- Foremost floor board of a barrow planter, lying across two beams.
- Datum: centre of the board's front edge; x rearward, y to either side.
- Beams: 32 mm wide, centre lines at y = 89 where x = 0, each splaying 9° outward.
- Next plank: starts at x = 185.
- Standing on it: 19 mm side boards over the beams' centre lines, with 22 mm strips outside them, and a cross wall from x = 32.5 to 51.5.
- Screws from below: 4.2 mm ones that hold this plank, at x = 149.4, y = 116.8, rising 18.3 mm; 4.2 mm ones that pass through to the side boards, at x = 61.1, y = 98.8.
- Braces leave 25 mm free ahead of the front edge.
- The floor falls 8° forward, and water must not stand behind the wall.
- Pots weighing 200 N may all stand here for months.
- Outdoors; 300 a year.

Water runs forward and stops at the wall, so two 9.5 mm drains are drilled right behind it, 50 mm each side of the centre.

The board is solid HDPE, 22 mm thick, which keeps the tips of the holding screws 3.7 mm below its top. Bending is slight: 200 × 207/4 ÷ (184 × 22²/6) = 0.7 MPa, low enough for a load that stays on.

It is 184 mm from front to back, which leaves a 1 mm seam before the next plank. The ends follow the beams' 9° splay, 52 mm outside their centre lines. The side boards and strips reach 31.5 mm out, so about 20 mm of ledge shows beyond them.

Pilot holes for the holding screws go right through, since the side boards cover them. The other two holes are 4.6 mm, clear of their screws. The board is mitre-sawn, drilled and eased on a router.

CAD program (CadQuery, mm):

```python
"""Front plank."""

from math import cos, radians, sin, tan
import cadquery as cq

LEFT, RIGHT = -1, 1     # as seen from the grips
HANDS = (LEFT, RIGHT)
SPLAY = 9               # each rail against the centre plane
SIN, COS, TAN = (f(radians(SPLAY)) for f in (sin, cos, tan))
EDGE_R = 3                      # eased edges
PLANK_T = 22
BOARD_T = 19
RAIL_Y = 62                     # centre plane to a rail's centre line, at the axle
DECK_X = 171                    # axle to the front edge
PLANK_W, SEAM = (184, 184, 120), 1
PLANK_X = [DECK_X + sum(PLANK_W[:i]) + i * SEAM for i in range(3)]
OVERHANG = 52                   # beyond a rail's centre line
DECK_SCREWS = ((325,), (390,), (564, 606))      # through the rail into the plank
DECK_SCREW_Y = 4                                # outside the centre line, so that a driver clears the leg
BOX_SCREWS = ((235,), (470, 525), ())           # through rail and plank into the side
DRAIN_D, DRAIN_Y = 9.5, 50      # two holes behind the front wall, where rain gathers
WALL_X = 213
FRAME_SCREW = (4.2, 50, 3.3, 4.6)
BOX_SCREW = (4.2, 75, 3.3, 4.6)


def half_width(x, outside):
    """From the centre plane to a line that runs so far outside a rail's centre line."""
    return RAIL_Y + x * TAN + outside / COS


def plank_holes(i):
    def over(places, y=0):
        return [(u * COS - y * SIN - PLANK_X[i], h * (RAIL_Y + u * SIN + y * COS)) for h in HANDS for u in places]
    return {"deck": over(DECK_SCREWS[i], DECK_SCREW_Y), "box": over(BOX_SCREWS[i]),
            "drain": [(WALL_X + (BOARD_T + DRAIN_D) / 2 - DECK_X, h * DRAIN_Y) for h in HANDS]}


i = 0

front, rear = (half_width(PLANK_X[i] + x, OVERHANG) for x in (0, PLANK_W[i]))
holes = plank_holes(i)
plank = (
    cq.Workplane("XY")
    .polyline([(0, front), (0, -front), (PLANK_W[i], -rear), (PLANK_W[i], rear)])
    .close()
    .extrude(PLANK_T)
    .edges(">Z or |Y")
    .fillet(EDGE_R)
)
plank = (
    plank.faces(">Z").workplane(origin=(0, 0, 0))
    .pushPoints(holes["deck"]).hole(FRAME_SCREW[2])     # pilots right through: the sides cover them
    .pushPoints(holes["box"]).hole(BOX_SCREW[3])
    .pushPoints(holes["drain"]).hole(DRAIN_D)
)

result = plank
```
